This plate closes the top of a quadcopter's frame, under a rainproof canopy, and 100 are needed a year; measured from the frame's centre with y forward, it covers an octagonal ring 154 mm across its flats, with bosses 26 mm wide reaching 85 mm out on the diagonals. M3 screws pass 52 and 68 mm out along each diagonal, 11.5 mm to either side, and at (±66, -12), (±66, 4) and (±66, 22), while M3 threads are needed 60 mm out on each diagonal, on a centred 30.5 mm square, and at (±17, -47), (±13, 31.5) and (±13, 54.5). Screw heads 5.7 mm across pass through at (±28.5, ±60), cable grommets with 11 mm grooves sit at (±35, 0), solder joints near (0, -67) need air above them, and a hard landing pushes the plate up against the heads of each pair of screws 68 mm out with 1,250 N.

The landing load sets the material. Each screw of an outer pair takes 625 N, and its head bears on about 16 mm² around a 3.4 mm hole, so the plate sees 38 MPa. Aluminium 6061-T6 carries that for good, where a plastic plate would creep and lose the clamping force.

The part is flat, so it is laser-cut from 1.52 mm sheet and needs no tool. That gauge is too thin for useful M3 threads, so the fourteen threaded places are 4.2 mm holes for clinch nuts. The screw heads pass through 7 mm holes.

The outline follows the ring, with a tab over each arm boss so that the sheet covers the boss to its end. Five windows take out mass where no screw lies. The rear one, 21 × 50 mm, also opens the space above the solder joints. It stays 4.4 mm from the nut holes at x = ±17.

CAD program (CadQuery, mm):

```python
"""Upper plate."""

from math import cos, radians, sin
import cadquery as cq

M3_CLEAR = 3.4
CLINCH_HOLE = 4.2
STACK_PITCH = 30.5
ARM_ANGLES = (45, -45, -135, 135)  # front right, rear right, rear left, front left
ARM_SCREW_R = 60
FRAME_R = 77
FRAME_CORNER = 6
PLATE_T = 1.52
ARM_BOSS_W, ARM_BOSS_R = 26, 85
CLAMP_R = (52, 68)
CLAMP_HOLE_Y = 11.5
LARGE_GROMMET = (8.4, 11, 14)
STAY_Y = -12  # the rearmost of the three M3 screws at x = RAIL_X, and of those at -RAIL_X
RAIL_X = 66
RAIL_Y = 13
RAIL_SCREW_Y = 9
MODULE_Y = -47
MODULE_SCREW_X = 17
RADIO_X = 13
RADIO_Y = 43
RADIO_SCREW_Y = 11.5


def corners(dx, dy, x=0, y=0):
    return [(x + i * dx / 2, y + j * dy / 2) for j in (-1, 1) for i in (-1, 1)]


def turned(r, t, angle):
    """The point r out along an arm at that angle, and t to its left."""
    c, s = cos(radians(angle)), sin(radians(angle))
    return (r * c - t * s, r * s + t * c)


STACK_HOLES = corners(STACK_PITCH, STACK_PITCH)
CLAMP_HOLES = [turned(r, t, a) for a in ARM_ANGLES for r in CLAMP_R for t in (-CLAMP_HOLE_Y, CLAMP_HOLE_Y)]
ARM_HOLES = [turned(ARM_SCREW_R, 0, a) for a in ARM_ANGLES]
RAIL_HOLES = [(s * RAIL_X, RAIL_Y + t) for s in (1, -1) for t in (-RAIL_SCREW_Y, RAIL_SCREW_Y)]
STAY_HOLES = [(s * RAIL_X, STAY_Y) for s in (1, -1)]
SHELL_HOLES = corners(57, 120)
MODULE_HOLES = [(s * MODULE_SCREW_X, MODULE_Y) for s in (-1, 1)]
RADIO_HOLES = corners(2 * RADIO_X, 2 * RADIO_SCREW_Y, y=RADIO_Y)
DECK_WAY_X = 35
UPPER_WAYS = [(-DECK_WAY_X, 0), (DECK_WAY_X, 0)]


def octagon(half, corner):
    points = [turned(half / cos(radians(22.5)), 0, 22.5 + 45 * i) for i in range(8)]
    return cq.Workplane("XY").polyline(points).close().extrude(PLATE_T).edges("|Z").fillet(corner)


def plate_outline():
    """The octagon, a tab over each arm boss, and the screw holes at (±66, 4) and (±66, 22)."""
    tabs = (
        cq.Workplane("XY")
        .polarArray(FRAME_R, 45, 360, 4)
        .rect(2 * (ARM_BOSS_R - FRAME_R), ARM_BOSS_W)
        .extrude(PLATE_T)
        .edges("|Z")
        .fillet(2)
    )
    return (
        octagon(FRAME_R, FRAME_CORNER)
        .union(tabs)
        .faces(">Z")
        .workplane(origin=(0, 0, 0))
        .pushPoints(RAIL_HOLES)
        .hole(M3_CLEAR)
    )


def window(width, height, points):
    return (
        cq.Workplane("XY")
        .pushPoints(points)
        .rect(width, height)
        .extrude(PLATE_T)
        .edges("|Z")
        .fillet(5)
    )


plate = (
    plate_outline()
    .faces(">Z")
    .workplane(origin=(0, 0, 0))
    .pushPoints(CLAMP_HOLES + STAY_HOLES)
    .hole(M3_CLEAR)
    .pushPoints(SHELL_HOLES)  # the battery shell's screws come out through these
    .hole(7)
    .pushPoints(STACK_HOLES + MODULE_HOLES + RADIO_HOLES + ARM_HOLES)
    .hole(CLINCH_HOLE)
    .pushPoints(UPPER_WAYS)
    .hole(LARGE_GROMMET[1])
    .cut(window(48, 19, [(0, 0)]))  # windows
    .cut(window(21, 50, [(0, MODULE_Y + 3)]))  # over the inlet's solder cups
    .cut(window(13, 52, [(0, RADIO_Y)]))
    .cut(window(16, 44, [(-52, 0), (52, 0)]))
)

result = plate
```
